Hand levers close five slit clamps on a camera cart. One common spacer is wanted under all of them, 750 a year.

Datum: the clamp's outer face, on which the spacer stands.
- It fits over an M8 stud and carries the lever's 17 mm foot. Two of the 30 mm clamps have a 17 mm round recess for it; there a 6.5 mm corner round ends the flat face 2.5 mm beyond the stud's axis. The clamps are aluminium 6061-T6.
- Three clamps are 30 mm wide and have levers with 40 mm studs. Two are 38 mm wide with 45 mm studs.
- Each clamp is slit in the middle, 2 mm wide, and threaded beyond the slit. At least 12 mm of thread must engage, and the stud must not come out of the far side.
- Beside the two wider clamps a plate stands 12 mm proud of the datum. The lever's knob hangs to 12.5 mm above its foot and must pass over the plate and over two screw heads on it, the higher of which rises to 19.7 mm above the datum.
- Clamping force about 4.6 kN. Used in rain.

The studs decide the length. In the 30 mm clamp a 40 mm stud comes through unless the spacer is longer than 10 mm, and it loses the 12 mm of thread if the spacer is longer than 12 mm. I take 11 mm, which leaves 13 mm engaged. In the 38 mm clamp the 45 mm stud then engages 14 mm and ends 4 mm short of the far side. The lever's knob passes 11.5 mm above the plate and at least 3.8 mm above the screw heads; without a spacer it would strike them.

The outside is 16 mm, to drop into the 17 mm recess, and the bore is 8.5 mm. The chamfered end faces carry 4.6 kN on about 112 mm², or 41 MPa. On the two clamps with the corner round only about 67 mm² of the lower end bears, off centre, and the pressure rises to about 220 MPa where the flat ends. That is under the yield of 303, about 240 MPa, and of the clamp's aluminium, 276 MPa, but with little to spare. A 2 mm round on those two clamps would bear nearly the whole end, and I ask for it. Elsewhere strength is no issue, so I turn it from stainless 303, which cuts easily and needs no plating.

The model, in CadQuery:

```python
"""Lever spacer, from the clamp's face at z = 0 up."""

import cadquery as cq

CLEAR = {5: 5.5, 6: 6.6, 8: 8.5}
SPACER_D = 16
SPACER_L = 11
BORE_LEAD = 0.3

result = (
    cq.Workplane("XY")
    .circle(SPACER_D / 2)
    .extrude(SPACER_L)
    .edges("%CIRCLE")
    .chamfer(0.5)
    .faces(">Z")
    .workplane(origin=(0, 0, SPACER_L))
    .hole(CLEAR[8])
    .edges("%CIRCLE")
    .edges(cq.selectors.RadiusNthSelector(0))
    .chamfer(BORE_LEAD)
)
```
